Two of these go on each ball, 400,000 a year, one at each end of the drum, to claw at carpet when the ball leans hard over.

Measure along the axle from the ball's centre. The drum's end has a 24.4 mm pilot reaching 16.65 mm, with a seat round it at 16.2, which slopes back to 16 mm at 16.3 mm off the axis. Two pockets lie opposite each other, 4.3 mm wide, from 12.25 to 13.75 mm off the axis, with their floors at 12.4 mm. Inside each, on the side toward the axis, is a ledge whose hidden face is at 13.7 mm; behind it the pocket widens inward to 11.75 mm off the axis.

The tyre's rim ends at 16.8 mm, with a 33 mm opening. A frame that does not turn with you passes at 18.6 mm, and can float 0.2 mm nearer. At one end a charging plug needs the middle clear to a radius of 12.26 mm. The ring is pushed on by hand and should stay on.

The ring has only 1.8 mm between tyre and frame, so the toothed plate is 1.1 mm thick, from 17.2 to 18.3 mm. That leaves 0.4 mm to the tyre's rim and 0.3 mm to the frame, or 0.1 mm when the frame has floated over.

Eighteen rounded teeth measure 32 mm over their tips. The bore is about 24.6 mm: it centres on the pilot and just lets the plug by.

Two hooks, 4 mm wide and 0.9 mm thick, hold the ring and stop it turning. Each springs 0.4 mm to pass its ledge. Over 3.6 mm of length that strains it by 1.5 × 0.9 × 0.4 / 3.6² = 4 %, which polypropylene takes. The hub is cut away for 1 mm beside each hook, so that the whole length bends.

The bore is relieved above the barbs, so the mould can form their catches from the front without a slide.

The model, in CadQuery:

```python
"""Toothed ring."""

import math
import cadquery as cq

DRAFT = 0.6
COLLAR_R, COLLAR_END = 16.3, 16.0
PILOT_R = 12.2
RING_SEAT = 16.2
TEETH, TOOTH_APEX, TOOTH_GULLET, TOOTH_ROUND = 18, 17.2, 13.4, 1.2  # the sharp star whose rounded tips measure 32 mm
TOOTH_BACK, RING_FACE, RING_HUB_R, RING_BORE_R = 17.2, 18.3, 13.8, 12.3
HOOK_WIDTH = 4
RING_HOOK_X, RING_HOOK_THICK, RING_BARB, RING_CATCH, RING_HOOK_TIP = 12.35, 0.9, 0.5, 13.6, 12.6
HOOK_SLOT = 1
SLOPE = math.tan(math.radians(DRAFT))


def polar(r, degrees):
    return r * math.cos(math.radians(degrees)), r * math.sin(math.radians(degrees))


def drafted(x0, x1, y0, y1, z0, z1, grow):
    """A block with draft from z0 to z1: it widens toward z1 with grow = 1, and narrows with grow = -1."""
    more = 2 * grow * SLOPE * (z1 - z0)
    return (
        cq.Workplane("XY", origin=((x0 + x1) / 2, (y0 + y1) / 2, z0))
        .rect(x1 - x0, y1 - y0)
        .workplane(offset=z1 - z0)
        .rect(x1 - x0 + more, y1 - y0 + more)
        .loft()
    )


def over_barbs():
    """The relief of the ring's bore above both barbs, with its draft."""
    half = RING_HOOK_X - SLOPE * (RING_FACE - RING_CATCH)
    return drafted(-half, half, -HOOK_WIDTH / 2, HOOK_WIDTH / 2, RING_CATCH, RING_FACE, 1)


def beside_hooks():
    """The ring's hub is left out round both hooks, so that they bend over their whole length."""
    return drafted(-TOOTH_APEX, TOOTH_APEX, -HOOK_WIDTH / 2 - HOOK_SLOT, HOOK_WIDTH / 2 + HOOK_SLOT, RING_HOOK_TIP, TOOTH_BACK, -1)


seat_outside = RING_SEAT - (RING_SEAT - COLLAR_END) * (RING_HUB_R - PILOT_R) / (COLLAR_R - PILOT_R)
barb, back, lean = RING_HOOK_X - RING_BARB, RING_HOOK_X + RING_HOOK_THICK, SLOPE * (TOOTH_BACK - RING_HOOK_TIP)
hooks = (  # they hold and key the ring
    cq.Workplane("XZ")
    .polyline([(barb, TOOTH_BACK), (barb, RING_CATCH - 0.2), (RING_HOOK_X + 0.1, RING_HOOK_TIP), (back - lean, RING_HOOK_TIP), (back, TOOTH_BACK)])
    .close()
    .extrude(HOOK_WIDTH, both=True)
    .mirror("YZ", union=True)
    .intersect(drafted(-TOOTH_APEX, TOOTH_APEX, lean - HOOK_WIDTH / 2, HOOK_WIDTH / 2 - lean, RING_HOOK_TIP, TOOTH_BACK, 1))
)

points = [polar(TOOTH_APEX if k % 2 else TOOTH_GULLET, 180 * k / TEETH) for k in range(2 * TEETH)]
star = cq.Sketch().polygon(points + points[:1]).vertices().fillet(TOOTH_ROUND)
hub = (
    cq.Workplane("XZ")
    .polyline([(PILOT_R, RING_SEAT), (RING_HUB_R, seat_outside), (RING_HUB_R + 0.05, TOOTH_BACK), (PILOT_R, TOOTH_BACK)])
    .close()
    .revolve(360, (0, 0, 0), (0, 1, 0))
)
bore = cq.Solid.makeCone(RING_BORE_R - 0.03, RING_BORE_R + 0.03, RING_FACE - COLLAR_END, pnt=cq.Vector(0, 0, COLLAR_END))
ring = (
    cq.Workplane("XY", origin=(0, 0, TOOTH_BACK))
    .placeSketch(star)
    .extrude(RING_FACE - TOOTH_BACK)
    .faces(">Z")
    .edges()
    .fillet(0.4)
    .union(hub)
    .cut(bore)
    .cut(beside_hooks())
    .union(hooks)
    .cut(over_barbs())
)

result = ring
```
